The body of a small pneumatic gripper guides two jaws along x and holds the cylinder that drives them; heights run from the centre of its jaw face. Each jaw, 7.3 mm wide and reaching 8.8 mm in, has three ribs a side at 2.8, 5.1 and 7.4 mm, 11.3 mm over their tips, and may be pulled out with 250 N; a 4.94 mm rod on the axis carries a 24.4 x 14.4 mm oval piston, whose underside moves from 11 to 15 mm under 6.5 bar, with a recess 4 mm deep and 8.3 mm wide round the rod. The cover seats at 24 mm, its 24.3 mm tongue, which swells to a 28.2 x 18.2 mm oval round the bore, reaching down to 19.9 mm, with M2.5 screws at (±16, ±3) and 5 mm sleeves at ±(16, 9); a gasket under the tongue seals the bore and four upright air ducts at (±10, ±7.6); a cover plate of 11.5 x 20.6 mm, sunk 0.6 mm into the jaw face, is held by M1.6 screws at (±3.5, ±7.5), and M2.5 mounting bolts pass through from that face at (±16, ±9); M3 air ports lie at x ±11, height 16 mm, cross mounting holes at x ±16, height 13 mm, and 4 mm switches stand in front, for 1,000 bodies a year within 28 mm thickness.

Guide, bore and ports must line up closely, so one block of 7075-T6 holds them all. It is milled from bar, and the guide is broached. Hard anodising lets piston and jaws run on the aluminium itself.

The bore is 24.6 x 14.6 mm, which leaves 0.1 mm round the piston. The switch slots stop 1.7 mm short of it, on a land 1 mm proud of the front. A boss 4.5 mm high rises from the bore floor at 10.5 mm. It lengthens the rod's guide, holds the groove of its seal, and stops the piston 0.5 mm above the floor, so that air gets under it.

The guide grooves clear each rib flank by 0.05 mm, of which anodising takes 0.012 mm. The housing's teeth between them are 1.7 mm thick at the root. Cross ducts lead air from one port under the piston; their outer ends have seats for 2 mm balls.

The model, in build123d:

```python
"""Housing."""

from math import radians, sqrt, tan
from build123d import *

EDGE = 0.2  # broken edges and hole mouths
LEAD_IN = 0.3
DRILL_POINT = 118
PITCH = {1.6: 0.35, 2: 0.4, 2.5: 0.45, 3: 0.5}
RUN_OUT = 2.5  # pitches drilled beyond a blind thread
SEAL_LEAD = 30  # degrees, where a seal enters
BODY_L, BODY_W, CYLINDER_L = 50, 24, 38
LAND_W, LAND_H, LAND_R = 11, 1, 6  # raised land round the switch slots
SLOT_X, SLOT_Y, SLOT_D, SLOT_MOUTH = 2.5, -11.1, 4.2, 3.5  # C-slots
MOUNT_X = 16
MOUNT_Y = 9
MOUNT_HOLE_D = 2.9
MOUNT_SEAT_D, MOUNT_SEAT_DEPTH = 5, 2.5  # for 5 mm centring sleeves
SCREW_M = 2.5
SCREW_HEAD_ROOM = 4.7
COVER_SCREW_Y = 3
DUCT_X, DUCT_Y, DUCT_D = 10, 7.6, 1.5  # upright air ducts
SEAM, SEAM_Z = 0.1, 8.8  # fine lines across the rear of housing and cover
HOUSING_H, GUIDE_H = 24, 14.8
CORNER_X, CORNER_Y, FACE_CHAMFER = 2.5, 1.1, 0.55
RECESS_L, RECESS_Z = 25.3, 19.7
CHANNEL_W, CHANNEL_H, GROOVE_W = 7.5, 9.1, 11.7
RIB_Z, RIB_PITCH, RIB_COUNT, RIB_ROOT, RIB_FLANK = 2.8, 2.3, 3, 1.4, 12
RIB_PLAY = 0.05
CROSS_Z, CROSS_BORE_DEPTH = 13, 18
MOUNT_BORE_DEPTH = 9  # head room of mounting screws put in from the jaw face
PORT_X, PORT_Z, PORT_THREAD, PORT_DEPTH = 11, 16, 3, 3.6  # M3 air ports
SPOT_D, SPOT_DEPTH = 6.6, 0.1
PURGE_Z = 5.3
BALL_Z = 11.3
BALL_SEAT_D = 1.9
BALL_SEAT_DEPTH = 2.5
FEED_DEPTH = 8  # cross ducts from the ball seats into the bore
END_HOLE_Y, END_HOLE_Z, END_HOLE_DEPTH = 7.5, 9.8, 4
SLOT_END_Z, SLOT_END_D = 3.3, 4.4
LABEL_X, LABEL_Z, LABEL_L, LABEL_W, LABEL_T, LABEL_GAP = 15.3, 3.2, 9.3, 3.2, 0.2, 0.1
BORE_L, BORE_W, BORE_FLOOR = 24.6, 14.6, 10.5  # 313 mm2, and 294 on the rod side; polished to Ra 0.4
BOSS_D, BOSS_H, ROD_HOLE_D = 8, 4.5, 5  # the boss guides the rod, and the piston lands on it, so that air gets under it
ROD_GROOVE_D, ROD_GROOVE_W, ROD_GROOVE_LIP = 6.65, 1.3, 0.8  # for an O-ring 5 x 1, in the boss and in the piston
ROD_GROOVE_Z = BORE_FLOOR + BOSS_H - ROD_GROOVE_LIP - ROD_GROOVE_W / 2
COVER_THREAD_DEPTH = 5.8
BULGE, BULGE_PLAY, BULGE_R = 1.8, 0.2, 3.5  # the tongue's ends swell round the gasket's groove
JAW_W = 7.3
SLEEVE_DEPTH = 2
PLATE_L = 11.5
PLATE_W = 20.6
PLATE_R = 2
PLATE_SUNK, PLATE_GAP = 0.6, 0.15  # its pocket in the jaw face
PLATE_SCREW_X = 3.5
PLATE_SCREW_Y = 7.5
PLATE_SCREW_M = 1.6
PLATE_THREAD_DEPTH = 3.6
SIDES = (-1, 1)
MOUNT_HOLES = [(i * MOUNT_X, j * MOUNT_Y) for i in SIDES for j in SIDES]
SEATED_HOLES = [(i * MOUNT_X, i * MOUNT_Y) for i in SIDES]
COVER_SCREWS = [(i * MOUNT_X, j * COVER_SCREW_Y) for i in SIDES for j in SIDES]
PLATE_SCREWS = [(i * PLATE_SCREW_X, j * PLATE_SCREW_Y) for i in SIDES for j in SIDES]
DUCTS_A = [(-DUCT_X, j * DUCT_Y) for j in SIDES]
DUCTS_B = [(DUCT_X, j * DUCT_Y) for j in SIDES]
SLOTS = [(i * SLOT_X, SLOT_Y) for i in SIDES]
CROSS_HOLES = [(i * MOUNT_X, CROSS_Z) for i in SIDES]  # these three: x and z
PORTS = [(i * PORT_X, PORT_Z) for i in SIDES]
LABELS = [(i * LABEL_X, LABEL_Z) for i in SIDES]
END_HOLES = [(j * END_HOLE_Y, END_HOLE_Z) for j in SIDES]  # y and z
RIBS = [RIB_Z + k * RIB_PITCH for k in range(RIB_COUNT)]
UP = (Align.CENTER, Align.CENTER, Align.MIN)
DOWN = (Align.CENTER, Align.CENTER, Align.MAX)


def on_top(points, z):
    """Places on a face that looks up."""
    return [Location((x, y, z)) for x, y in points]


def on_bottom(points, z):
    """Places on a face that looks down."""
    return [Location((x, y, z), (180, 0, 0)) for x, y in points]


def on_side(points, side, sunk=0):
    """Places (x, z) on the front (-1) or the rear (1) of the housing."""
    return [Location((x, side * (BODY_W / 2 - sunk), z), (-90 * side, 0, 0)) for x, z in points]


class Turned(BasePartObject):
    """A solid of revolution about z, from a closed list of (radius, z)."""

    def __init__(self, points, mode=Mode.ADD):
        outline = Face(Wire.make_polygon([(r, 0, z) for r, z in points]))
        super().__init__(Solid.revolve(outline, 360, Axis.Z), mode=mode)


class Drilled(Turned):
    """A hole along -z in steps of (diameter, depth), with a chamfered mouth; a blind one ends flat, or in the drill's point."""

    def __init__(self, *steps, mouth=EDGE, point=False):
        points, top = [(0, 0)] + [(steps[0][0] / 2 + mouth, 0)] * (mouth > 0), mouth
        for diameter, depth in steps:
            points += [(diameter / 2, -top), (diameter / 2, -depth)]
            top = depth
        tip = point * steps[-1][0] / 2 / tan(radians(DRILL_POINT / 2))
        super().__init__(points + [(0, -top - tip)], mode=Mode.SUBTRACT)


def core_hole(size, depth):
    """Diameter and depth of the tap drill under a blind thread."""
    return size - PITCH[size], depth + RUN_OUT * PITCH[size]


class Tapped(Drilled):
    """A blind tapped hole."""

    def __init__(self, size, depth, mouth=EDGE):
        super().__init__((size, depth), core_hole(size, depth), mouth=mouth, point=True)


def body_outline(length, corner_x=EDGE, corner_y=EDGE):
    """The body from above: cut corners, and the land that blends into the front."""
    x, y, blend = length / 2, BODY_W / 2, LAND_W / 2 + sqrt(LAND_R**2 - (LAND_R - LAND_H) ** 2)
    with BuildSketch(mode=Mode.PRIVATE) as outline:
        with BuildLine():
            Polyline((0, y), (x - corner_x, y), (x, y - corner_y), (x, corner_y - y), (x - corner_x, -y), (blend, -y))
            RadiusArc((blend, -y), (LAND_W / 2, -y - LAND_H), -LAND_R)
            Line((LAND_W / 2, -y - LAND_H), (0, -y - LAND_H))
            mirror(about=Plane.YZ)
        make_face()
    return outline.sketch


def rib_half(y, play=0.0):
    """Half the thickness of a guide rib, at y from the middle."""
    return RIB_ROOT / 2 + play - (y - JAW_W / 2) * tan(radians(RIB_FLANK))


def guide_section(width, over_ribs, bottom, top, play=0.0):
    """Corners (y, z) of the multi-tooth guide, with z from the jaw face."""
    root, tip = width / 2, over_ribs / 2
    teeth = [(y, z + way * rib_half(y, play)) for z in RIBS for y, way in ((root, -1), (tip, -1), (tip, 1), (root, 1))]
    side = [(root, bottom), *teeth, (root, top)]
    return side + [(-y, z) for y, z in reversed(side)]


def slot_section(grow=0.0):
    """The two C-slots for magnetic switches."""
    with BuildSketch(mode=Mode.PRIVATE) as slots:
        with Locations(SLOTS):
            Circle(SLOT_D / 2 + grow)
            Rectangle(SLOT_MOUTH + 2 * grow, SLOT_D, align=(Align.CENTER, Align.MAX))
    return slots.sketch


def tongue_outline(length, play=0.0):
    """The cover's tongue, or its recess, from above; it runs out beyond front and rear."""
    with BuildSketch(mode=Mode.PRIVATE) as outline:
        Rectangle(length, CYLINDER_L)
        SlotOverall(BORE_L + 2 * (BULGE + play), BORE_W + 2 * (BULGE + play))
        fillet(outline.vertices().filter_by_position(Axis.Y, -BORE_W, BORE_W).filter_by(lambda v: abs(v.X) < length / 2 + EDGE), BULGE_R)
    return outline.sketch


with BuildPart() as housing:
    # guide section and cylinder section, with the recess for the cover's tongue
    extrude(body_outline(BODY_L, CORNER_X, CORNER_Y), GUIDE_H, dir=(0, 0, 1))
    chamfer([e for e in housing.edges().group_by(Axis.Z)[-1] if abs(e.center().X) > LAND_W], EDGE)
    extrude(Pos(Z=GUIDE_H - EDGE) * body_outline(CYLINDER_L), HOUSING_H - GUIDE_H + EDGE, dir=(0, 0, 1))
    extrude(Pos(Z=RECESS_Z) * tongue_outline(RECESS_L, BULGE_PLAY), HOUSING_H, dir=(0, 0, 1), mode=Mode.SUBTRACT)
    chamfer(housing.edges().group_by(Axis.Z)[-1], EDGE)
    with BuildSketch(Plane.YZ):
        y, reach = BODY_W / 2 - FACE_CHAMFER, 2 * LAND_H
        Polygon((y, 0), (y + reach, 0), (y + reach, reach), align=None)
        mirror(about=Plane.YZ)
        Polygon((BODY_W / 2 - SEAM, SEAM_Z), (BODY_W / 2, SEAM_Z - SEAM), (BODY_W / 2, SEAM_Z + SEAM), align=None)
        # multi-tooth guide, with a lead-in at both ends
        Polygon(*guide_section(CHANNEL_W, GROOVE_W, 0, CHANNEL_H, RIB_PLAY), align=None)
    extrude(amount=BODY_L / 2, both=True, mode=Mode.SUBTRACT)
    ends = housing.edges().group_by(Axis.X)
    chamfer([e for e in ends[0] + ends[-1] if abs(e.center().Y) < GROOVE_W / 2 + EDGE and e.center().Z < CHANNEL_H + EDGE], EDGE)

    # oval bore round the boss of the rod seal
    with BuildSketch(Plane.XY.offset(BORE_FLOOR)):
        SlotOverall(BORE_L, BORE_W)
    extrude(amount=HOUSING_H, mode=Mode.SUBTRACT)
    mouth = housing.faces().filter_by(Plane.XY).filter_by_position(Axis.Z, RECESS_Z - EDGE, RECESS_Z + EDGE)[0]
    chamfer(mouth.inner_wires()[0].edges(), LEAD_IN, LEAD_IN / tan(radians(SEAL_LEAD)), reference=mouth)
    with Locations((0, 0, BORE_FLOOR)):
        Cylinder(BOSS_D / 2, BOSS_H, align=UP)
    with Locations(on_bottom([(0, 0)], CHANNEL_H)):
        Drilled((ROD_HOLE_D, BORE_FLOOR + BOSS_H - CHANNEL_H), mouth=LEAD_IN)
    with Locations((0, 0, ROD_GROOVE_Z)):
        Cylinder(ROD_GROOVE_D / 2, ROD_GROOVE_W, mode=Mode.SUBTRACT)

    # switch slots, each ending in the ball cutter's entry
    extrude(Pos(Z=SLOT_END_Z) * slot_section(), HOUSING_H, dir=(0, 0, 1), mode=Mode.SUBTRACT)
    with Locations([Location((x, y, SLOT_END_Z), (90, 0, 0)) for x, y in SLOTS]):
        Sphere(SLOT_END_D / 2, arc_size2=0, align=DOWN, mode=Mode.SUBTRACT)
        Cylinder(SLOT_END_D / 2, SLOT_END_D, align=UP, mode=Mode.SUBTRACT)

    # jaw face: plate pocket and mounting holes
    with BuildSketch():
        RectangleRounded(PLATE_L + 2 * PLATE_GAP, PLATE_W + 2 * PLATE_GAP, PLATE_R)
    extrude(amount=PLATE_SUNK, mode=Mode.SUBTRACT)
    with Locations(on_bottom(PLATE_SCREWS, PLATE_SUNK)):
        Tapped(PLATE_SCREW_M, PLATE_THREAD_DEPTH)
    with Locations(on_bottom(MOUNT_HOLES, 0)):
        Drilled((SCREW_HEAD_ROOM, MOUNT_BORE_DEPTH), (MOUNT_HOLE_D, HOUSING_H), mouth=0)

    # cover side: sleeve seats, cover threads and upright ducts
    with Locations(on_top(SEATED_HOLES, HOUSING_H)):
        Drilled((MOUNT_SEAT_D, SLEEVE_DEPTH))
    with Locations(on_top(COVER_SCREWS, HOUSING_H)):
        Tapped(SCREW_M, COVER_THREAD_DEPTH)
    with Locations(on_top(DUCTS_A, RECESS_Z)):
        Drilled((DUCT_D, RECESS_Z - PORT_Z), mouth=0, point=True)
    with Locations(on_top(DUCTS_B, RECESS_Z)):
        Drilled((DUCT_D, RECESS_Z - BALL_Z), mouth=0, point=True)

    # front and rear: air ports, the cross ducts of port B, and the side mounting holes
    for side in SIDES:
        with Locations(on_side(PORTS, side)):
            Tapped(PORT_THREAD, PORT_DEPTH)
        with Locations(on_side([(DUCT_X, BALL_Z)], side)):
            Drilled((BALL_SEAT_D, BALL_SEAT_DEPTH), (DUCT_D, FEED_DEPTH), mouth=EDGE / 2, point=True)
    with Locations(on_side(CROSS_HOLES, -1)):
        Drilled((MOUNT_SEAT_D, CROSS_BORE_DEPTH), (MOUNT_HOLE_D, BODY_W))
    with Locations(on_side(CROSS_HOLES, 1)):
        Drilled((MOUNT_SEAT_D, MOUNT_SEAT_DEPTH))
    with Locations(on_side([(0, PURGE_Z)], 1)):
        Tapped(PORT_THREAD, PORT_DEPTH)
        Drilled((DUCT_D, (BODY_W - CHANNEL_W) / 2), mouth=0, point=True)
    with Locations(on_side(PORTS, -1, SPOT_DEPTH)):
        Cylinder(SPOT_D / 2, LAND_H, align=UP, mode=Mode.SUBTRACT)
    with BuildSketch(Plane.XZ.offset(BODY_W / 2)):
        with Locations(LABELS):
            SlotOverall(LABEL_L + 2 * LABEL_GAP, LABEL_W + 2 * LABEL_GAP)
    extrude(amount=-LABEL_T, mode=Mode.SUBTRACT)

    # ends: threads for dust covers and sensor brackets
    with Locations([Location((i * BODY_L / 2, y, z), (0, 90 * i, 0)) for i in SIDES for y, z in END_HOLES]):
        Tapped(SCREW_M, END_HOLE_DEPTH)

result = housing.part
```
